- Pivot at the end of a delta robot's rod, at elbow or wrist.
- The rod's socket has a dry acetal cup, 16.06 mm across, that wraps 1 mm past the ball's middle. Springs hold it on; it must also snap off sideways in a collision.
- The socket tilts up to 40° about the ball.
- The stud screws into aluminium: an M8 hole, threaded 16 mm deep, in a flat face. The ball's centre stands 25 mm from that face.
- Load: 360 N across the stud, reversing 70 times a minute or more.
- No grease, damp wiping, years of rubbing.
- 480 a year.

The ball must be hard and smooth, the shank tough. I use 420 stainless bar, bought quenched and tempered with a yield of 600 MPa. The stud is turned, then hardened at the ball only, and the ball is ground to 16 mm.

An 8 mm neck sets the tilt. At 40° its edge still leaves the ball 2.7 mm past the middle, clear of the cup, which ends at 1 mm. Bending at the neck's root, 16 mm from the ball's centre, is 360·16/50.3 = 115 MPa.

A 12 mm collar seats on the aluminium face. Tightened to 13 N m, the thread pulls with about 8 kN. That keeps the seat closed against 360·25 = 9 N m, so the thread sees little of the reversing load. A rounded relief, 6 mm across, ends the thread without a notch; the pull stresses it to about 290 MPa. The thread proper is 12 mm long, 1.5 diameters, for the soft aluminium. Two flats, 10 mm apart, take a spanner.

CAD program (build123d, mm):

```python
"""Ball stud. Tough in neck and thread, and hard at the ball only; it is tightened to 13 N m."""

import math
from build123d import *

PAIR = 100
ARM_D = 50
BALL_D, STUD_CROWN, STUD_NECK, STUD_COLLAR, STUD_COLLAR_L, STUD_FLATS, STUD_M, STUD_THREAD = 16, 3, 8, 12, 5, 10, 8, 14
STUD_REACH, RELIEF_D, RELIEF_R = (PAIR - ARM_D) / 2, 6, 1
ON_FLOOR = (Align.CENTER, Align.CENTER, Align.MIN)
SIDES = (-1, 1)


def half_section(profile):
    """The face to revolve about Z from (radius, z) corners; a third number makes the way there an arc of that radius."""
    with BuildSketch(Plane.XZ) as section:
        with BuildLine():
            for a, b in zip(profile, [*profile[1:], profile[0]]):
                RadiusArc(a[:2], b[:2], b[2]) if len(b) > 2 else Line(a[:2], b[:2])
        make_face()
    return section.sketch


NECK_Z, CROWN_Z = -math.sqrt(BALL_D**2 - STUD_NECK**2) / 2, math.sqrt(BALL_D**2 - STUD_CROWN**2) / 2
STUD_END, COLLAR_Z = -STUD_REACH - STUD_THREAD, STUD_COLLAR_L - STUD_REACH
RELIEF_Z = -STUD_REACH - RELIEF_R
RELIEF = [(STUD_M / 2, -STUD_REACH), (RELIEF_D / 2, RELIEF_Z, -RELIEF_R), (STUD_M / 2, RELIEF_Z - RELIEF_R, -RELIEF_R)]
STUD_PROFILE = [(0, CROWN_Z), (STUD_CROWN / 2, CROWN_Z), (BALL_D / 2, 0, BALL_D / 2), (STUD_NECK / 2, NECK_Z, BALL_D / 2), (STUD_NECK / 2, COLLAR_Z + 4), (STUD_COLLAR / 2, COLLAR_Z), (STUD_COLLAR / 2, -STUD_REACH), *RELIEF, (STUD_M / 2, STUD_END + 1), (STUD_M / 2 - 1, STUD_END), (0, STUD_END)]

with BuildPart() as stud:
    revolve(half_section(STUD_PROFILE), Axis.Z)
    with Locations(*[(s * (STUD_FLATS + STUD_COLLAR) / 2, 0, -STUD_REACH) for s in SIDES]):
        Box(STUD_COLLAR, STUD_COLLAR, STUD_COLLAR_L + 4, align=ON_FLOOR, mode=Mode.SUBTRACT)

result = stud.part
```
